Sand gets into our rover's wheels and must not reach the shaft seal of the drive inside. I want a guard in front of that seal that turns with the wheel hub, at 19 rpm; 16 a year.

Measure from the shoulder on the aluminium hub. Beyond it the hub has a seat of 67.06 mm, 3 mm long with a 0.5 mm chamfer. The drive's output, 70 mm across, bears on the end of that seat and turns with the hub. The drive's fixed seal carrier faces it: a nose 88 mm across begins at 3.5 mm and runs back to a flange at 7 mm. Eight screw heads, 5.5 mm across, stand on that flange on a 103 mm circle, 3 mm high.

Nothing may touch while it turns, and the gap will be packed with grease. The guard must stay put without screws, since the hub has no room for them there.

A flat disc would only shade the seal. A shallow cup that reaches round the fixed nose makes the sand turn two corners through grease, so I use that.

It is turned from 6061 and anodised. A 2.8 mm disc carries a rim that ends 6.3 mm from the shoulder. The rim's inside is 89.4 mm. So the gap is 0.7 mm everywhere: before the nose, round it, and between rim and flange. That is narrow enough to hold grease and wide enough never to touch. The disc also ends 0.2 mm short of the drive's output, so the hub still seats on it.

Outside it is 94 mm. The screw heads begin at a radius of 48.75 mm, so the rim turns 1.75 mm inside them.

The bore is 67 mm on a 67.06 mm seat, and the press fit alone holds it against the shoulder. The ring stretches by at most 0.06 / 67, which is 62 MPa in aluminium, a quarter of its yield. A 0.3 mm chamfer in the bore starts it on the seat.

The model, in CadQuery:

```python
"""Flinger. Turns with the hub and reaches round the retainer's nose: a labyrinth, packed with grease, that keeps sand from the seal.
The retainer is the drive's fixed seal carrier. z runs from the wheel's middle plane toward the drive, and the hub's shoulder is at z = 26."""

import cadquery as cq

LEAD = 0.5  # lead-in chamfer
FLINGER_IN, FLINGER_Z, FLINGER_R, LABYRINTH = 33.5, 26, 47, 0.7  # the cup over the drive's seal: bore, seat, rim, and its gap to the retainer
DRIVE_FACE = 29  # wheel's middle plane to the output face of its drive
RETAINER_Z = 4
NOSE_Z, NOSE_R = 0.5, 44  # the retainer's nose round the seal: its front, from the drive's output face, and its radius

FLINGER_FACE, FLINGER_TOP = (DRIVE_FACE + z - LABYRINTH for z in (NOSE_Z, RETAINER_Z))
FLINGER = [(FLINGER_IN, FLINGER_Z), (FLINGER_R, FLINGER_Z), (FLINGER_R, FLINGER_TOP), (NOSE_R + LABYRINTH, FLINGER_TOP),
           (NOSE_R + LABYRINTH, FLINGER_FACE), (FLINGER_IN, FLINGER_FACE)]

result = (
    cq.Workplane("XZ")
    .polyline(FLINGER)
    .close()
    .revolve(360, (0, 0, 0), (0, 1, 0))
    .faces(">Z").edges().chamfer(0.3)
    .faces("<Z").edges(cq.selectors.RadiusNthSelector(0)).chamfer(0.3)
    .faces("<Z").edges(cq.selectors.RadiusNthSelector(1)).chamfer(LEAD)
)
```
